Where the piston rod leaves a 20 mm air cylinder, one piece must close the bore and carry the rod's seal and bearing. Measure depths from the cylinder block's end face.
- Seat: recess 22 across to a shoulder at 6.4, then the 20 mm bore; circlip DIN 472 22 x 1 in a groove from 3.3 to 4.4.
- Rod: 10 mm, sliding.
- Bought seal 10 x 14 x 3.1, wiper lip outward. Bought bush 10 x 14 x 8 with a flange 18 x 2 at its inner end.
- Air enters the bore sideways through a 2.5 mm hole centred at 13.3, and must get past.
- The piston's buffer comes to 18.1; nothing, bush flange included, may reach it.
- Pressure 10 bar; a loose outer stop can put 413 N on this part, the full push plus a hanging load.
- Dusty hall. Yearly need: 3,000.

Seal and bush share one open 14 mm bore, cut from the inner end in the same chucking as the spigot, so the rod runs true to the cylinder. The seal goes in first, against a 1.5 mm web with a 10.6 hole for the rod. The bush follows and shuts it in with 0.4 mm to spare. That avoids an internal groove, but the seal can't be changed without drawing the bush.

The part is turned from 6061-T6 bar and anodised. Its flange rests on the shoulder with the outer face at 4.5, and an O-ring groove 1.2 deep seals the spigot.

Past the spigot the cap narrows to a 17 mm boss. This leaves 1.5 mm all round for the air from the side hole. The boss ends at 15.5 and the bush flange at 17.5, so the buffer still has 0.6 mm free at full stroke.

CAD program (build123d, mm):

```python
"""Front cap."""

import math
from build123d import *

BORE = 20
EDGE = 0.3  # edge break and small lead-in
LEAD_ANGLE = 30  # lead-ins that a seal passes
RECESS_D = 22  # takes a DIN 472 22 x 1 circlip
BORE_LEAD = 0.4
FLANGE_D = RECESS_D - 0.2
FLANGE_T = 1.9
SPIGOT_D = BORE - 0.06
PLUG_L = 6.4
O_GROOVE_D = 17.6
O_GROOVE_W = 2
O_GROOVE_Z = 3.2
CAP_L = 11
CAP_BOSS_D = 17  # leaves the front port open
CAP_HOLE = 10.6
GLAND_D = 14  # one open bore takes the rod seal, heel first, and then the bushing that shuts it in
ROD_SEAL_W = 3.1
ROD_SEAL_PLAY = 0.4  # to the bushing's end
ROD_BUSH_L = 8
ROD_BUSH_FLANGE_T = 2
ROD_BUSH_Z = CAP_L + ROD_BUSH_FLANGE_T - ROD_BUSH_L
ROD_SEAL_Z = ROD_BUSH_Z - ROD_SEAL_PLAY - ROD_SEAL_W


def lead(width):
    """Length of a seal's lead-in of that radial width."""
    return width / math.tan(math.radians(LEAD_ANGLE))


def turned(outline):
    """A solid of revolution about z from (radius, z) corners."""
    with BuildPart() as solid:
        with BuildSketch(Plane.XZ) as section:
            Polygon(*outline, align=None)
        revolve(section.sketch, axis=Axis.Z)
    return solid.part


def flat_ring(d, bore, thickness):
    with BuildPart() as ring:
        with BuildSketch():
            Circle(d / 2)
            Circle(bore / 2, mode=Mode.SUBTRACT)
        extrude(amount=thickness)
    return ring.part


def closure_outline():
    """The cap's flange and spigot, as (radius, z) from its outer face inward."""
    flange, spigot = FLANGE_D / 2, SPIGOT_D / 2
    return [(flange - EDGE / 2, 0), (flange, EDGE / 2), (flange, FLANGE_T), (spigot, FLANGE_T), (spigot, PLUG_L - EDGE), (spigot - EDGE, PLUG_L)]


boss = CAP_BOSS_D / 2
blank = turned([(0, 0), *closure_outline(), (boss, PLUG_L), (boss, CAP_L - EDGE), (boss - EDGE, CAP_L), (0, CAP_L)])
groove = flat_ring(RECESS_D, O_GROOVE_D, O_GROOVE_W)
gland, hole = GLAND_D / 2, CAP_HOLE / 2
rod_way = turned([(0, 0), (hole, 0), (hole, ROD_SEAL_Z), (gland, ROD_SEAL_Z), (gland, CAP_L - lead(BORE_LEAD)), (gland + BORE_LEAD, CAP_L), (0, CAP_L)])
with BuildPart() as cap:
    add(blank)
    with Locations((0, 0, O_GROOVE_Z)):
        add(groove, mode=Mode.SUBTRACT)
    add(rod_way, mode=Mode.SUBTRACT)

result = cap.part
```
